This is the hinge pin of a sprung wheel arm on an indoor delivery robot. It passes through two steel ears, each 3 mm thick with a 10 mm hole, whose outer faces are 54.8 mm apart. Between them the arm turns on two plastic bushes of 10 mm bore, each 10 mm long, with their outer ends 48 mm apart. The arm swings through about 15 degrees, and each bush presses on the pin with up to 450 N. The pin goes in from the inboard side and must be removable for service with hand tools. Outboard, the tyre runs only 6 mm from the ear. Floors are mopped, and the bushes run dry. The year's need is 8,000.

The plastic bushes need a smooth shank that does not rust, so the pin is 303 stainless, which turns freely and needs no plating. The shank is 9.96 mm, a sliding fit in the 10 mm holes.

Each bush's middle lies 6.9 mm from the middle of its ear. Bending is at most 450 x 6.9 / 97 mm³ = 32 MPa, so 10 mm is ample.

A 15 x 3 mm head stops the pin inboard. Outboard, an 8 mm groove, 1.05 mm wide, takes an E-clip, which comes off with a screwdriver. It starts 55.3 mm from the head and so leaves 0.5 mm of end play. The pin ends 3.5 mm past the groove's start, 4 mm beyond the ear, and keeps 2 mm from the tyre. The groove lies outside the ears, where the pin carries no bending.

The end has a 0.8 mm chamfer to find the holes, and a centre that supports the slender bar while it is turned.

The part in FreeCAD (millimetres):

```python
"""Pivot pin."""

import math
import FreeCAD as App
import Part
from FreeCAD import Vector

ARM_HUB = 46
PIN_D = 10
BUSH_FLANGE = 1
STEEL = 3
BRACKET_IN = ARM_HUB / 2 + BUSH_FLANGE + 0.4  # half the room between its ears
PIN_GRIP = 2 * (BRACKET_IN + STEEL) + 0.5
PIN_CHAMFER, PIN_CENTRE = 0.8, 2
PIN_SHANK, PIN_HEAD, PIN_END, CLIP_GROOVE = PIN_D - 0.04, (15, 3), 3.5, (8, 1.05)  # groove for an E-clip DIN 6799 8

r, end = PIN_SHANK / 2, -PIN_GRIP - PIN_END
profile = [
    (0, PIN_HEAD[1]),
    (PIN_HEAD[0] / 2, PIN_HEAD[1]),
    (PIN_HEAD[0] / 2, 0),
    (r, 0),
    (r, -PIN_GRIP),
    (CLIP_GROOVE[0] / 2, -PIN_GRIP),
    (CLIP_GROOVE[0] / 2, -PIN_GRIP - CLIP_GROOVE[1]),
    (r, -PIN_GRIP - CLIP_GROOVE[1]),
    (r, end + PIN_CHAMFER),
    (r - PIN_CHAMFER, end),
    (PIN_CENTRE * math.tan(math.pi / 6), end),
    (0, end + PIN_CENTRE),
]
points = [Vector(x, 0, z) for x, z in profile]
face = Part.Face(Part.makePolygon(points + points[:1]))
pin = face.revolve(Vector(0, 0, 0), Vector(0, 0, 1), 360)

result = pin
Part.show(result)
```
